- Turns golf balls that lie beside a picking roller inward, into its path, as the machine drives at 5 km/h.
- Datum: the ground. Two M6 bolts, 104 mm apart, hold the part 187 mm up.
- Behind it stands a bracket, 181 mm wide, with its lower edge at 90 mm. It is set 19° to the direction across the machine.
- In front, a clamp strip of 180 × 34 mm is centred on the bolts.
- A ball is 42.7 mm across, weighs 46 g and must not wedge underneath.
- Humps in the turf can reach the bracket's edge; nothing may break or dig in.
- Sun, rain, frost. 300 a year.

A ball has to be pushed, but a hump has to pass. Rubber does both if it is stiff enough, so I use 6 mm EPDM of 80 Shore A, which also stands sun and frost.

The hem hangs 18 mm above the ground. That is below the ball's middle at 21 mm, so the ball is pushed along and not squeezed down. The bracket backs the sheet to 90 mm, which leaves 72 mm free to fold back. With a modulus near 9 MPa, a push equal to the ball's weight, 0.45 N, bends the full-width sheet by about 2 mm at the ball.

The outline is a plain rectangle, 180 × 186 mm, with its top edge level with the clamp strip's, two 6.6 mm holes and 3 mm corners. A steel-rule die cuts it in one stroke, and it fits either side of the machine.

The model, in CadQuery:

```python
"""Guide flap.

The origin is midway between the bolt holes, on the face that lies against the bracket.
y points up, z away from the bracket; the ground is at y = -187.
"""

import cadquery as cq

CLEAR = {3: 3.2, 4: 4.5, 5: 5.5, 6: 6.6, 8: 9, 10: 10.5, 12: 12.5}  # holes for screws
STRIP_W = 34
GUIDE_W, GUIDE_BOLT_Z, GUIDE_PITCH = 180, 187, 104
GUIDE_HEM, GUIDE_T = 18, 6  # the hem hangs below the middle of a ball
width = GUIDE_W
drop = GUIDE_BOLT_Z - GUIDE_HEM
pitch = GUIDE_PITCH
t = GUIDE_T

blade = (
    cq.Workplane("XY")
    .center(0, (STRIP_W / 2 - drop) / 2)
    .rect(width, drop + STRIP_W / 2)
    .extrude(t)
    .edges("|Z")
    .fillet(3)
)
holes = (
    cq.Workplane("XY")
    .pushPoints([(-pitch / 2, 0), (pitch / 2, 0)])
    .circle(CLEAR[6] / 2)
    .extrude(t)
)

result = blade.cut(holes)
```
